The owner of a mopping robot fills its water tank at the tap, through a hole in a small open tray, and closes it with this part. Positions are from the hole's centre, on the tray's floor.

- Hole: 13 mm across, in a plastic wall 1.8 mm thick.
- A peg, 2.8 mm across and 5 mm tall, stands at (−18.5, −4.6) mm. The part must stay with the drawer when the hole is open.
- Room: 11.5 mm above the tray's floor when the drawer is in the robot.
- Wet fingers must be able to pull it out, several times a week for years.
- It keeps water in while the robot jolts over sills.
- A pump empties 180 mL in as little as 50 minutes, and air must replace it.
- 60,000 a year.

Silicone suits a plug that is bent and soaked every week, and it strips off the mould over its own barb. So plug, strap and tab are pressed as one piece.

The neck is 13.3 mm across in the 13 mm hole, so it seals by its own squeeze. Below the wall a barb of 13.7 mm holds it against jolts. The plug is hollow from beneath, with a wall of about 1.3 mm, so that the barb folds in as it is pulled.

A tab 12 mm wide and 2 mm thick stands up to 10.5 mm, under the limit, and is easy to pinch. A strap 3 mm wide and 1 mm thick ends in a 2.7 mm eye round the peg. The eye alone does not keep the plug with the drawer: stretched by only 0.1 mm on a plain peg, it slips off at about 0.2 N, far less than the tug of a hand. So the tray's designer is asked for a head on the peg, which it must get before this is made: 5 mm across, formed hot from its top once the eye is on; the 4 mm that stand above the strap give enough plastic for a head 1.2 mm thick. To pass it, the eye's rim, 1.65 mm² in section, must stretch by some 40%, at about 0.8 MPa: 2π × 1.65 × 0.8 makes about 8 N. Lifting the plug 4 mm, clear of its hole, stretches the 8 mm of free strap by 1 mm, which pulls with only about 1 N.

A 0.6 mm pinhole lets the air in. At 60 mm³/s through 0.28 mm² it flows at 0.2 m/s, so no vacuum holds the water back.

The part in FreeCAD (millimetres):

```python
"""Fill plug. It is peeled out by its upright tab, and stays on its tether."""

import math
import FreeCAD as App
import Part
from FreeCAD import Vector

THIN = 1.8
BIN_TOP = 63.5
FILL_AT, FILL_D, FILL_TOP, TETHER_AT, TETHER_D = (-38.5, 142.6), 13, 54, (-57, 138), 2.8

r, eye = FILL_D / 2, Vector(TETHER_AT[0] - FILL_AT[0], TETHER_AT[1] - FILL_AT[1], 0)

section = [(0, 1.3), (r + 1.5, 1.3), (r + 1.5, 0), (r + 0.15, 0), (r + 0.15, -THIN), (r + 0.35, -THIN - 0.4), (r - 0.5, -4), (r - 1.2, -4), (r - 1.2, 0), (0, 0)]
points = [Vector(x, 0, z) for x, z in section]
plug = Part.Face(Part.makePolygon(points + points[:1])).revolve(Vector(0, 0, 0), Vector(0, 0, 1), 360)

# tether, with its eye
strap = Part.makeBox(eye.Length, 3, 1, Vector(0, -1.5, 0))
strap.rotate(Vector(0, 0, 0), Vector(0, 0, 1), math.degrees(math.atan2(eye.y, eye.x)))
eyelet = Part.makeCylinder((TETHER_D + 3.2) / 2, 1, eye)

# upright tab, with its top corners rounded
top = BIN_TOP + 1 - FILL_TOP
tab = Part.makeBox(2, 12, top - 1, Vector(2.5, -6, 1))
corners = [e for e in tab.Edges if e.CenterOfMass.z > top - 0.01 and abs(e.CenterOfMass.y) > 5.99]
tab = tab.makeFillet(2, corners)

plug = plug.multiFuse([strap, eyelet, tab]).removeSplitter()
plug = plug.cut(Part.makeCylinder((TETHER_D - 0.1) / 2, 3, eye - Vector(0, 0, 1)))  # the peg needs a head, 5 across, formed over it
plug = plug.cut(Part.makeCylinder(0.6 / 2, 3, Vector(-2, 2.5, -1)))  # lets air in as the tank empties

result = plug
Part.show(result)
```
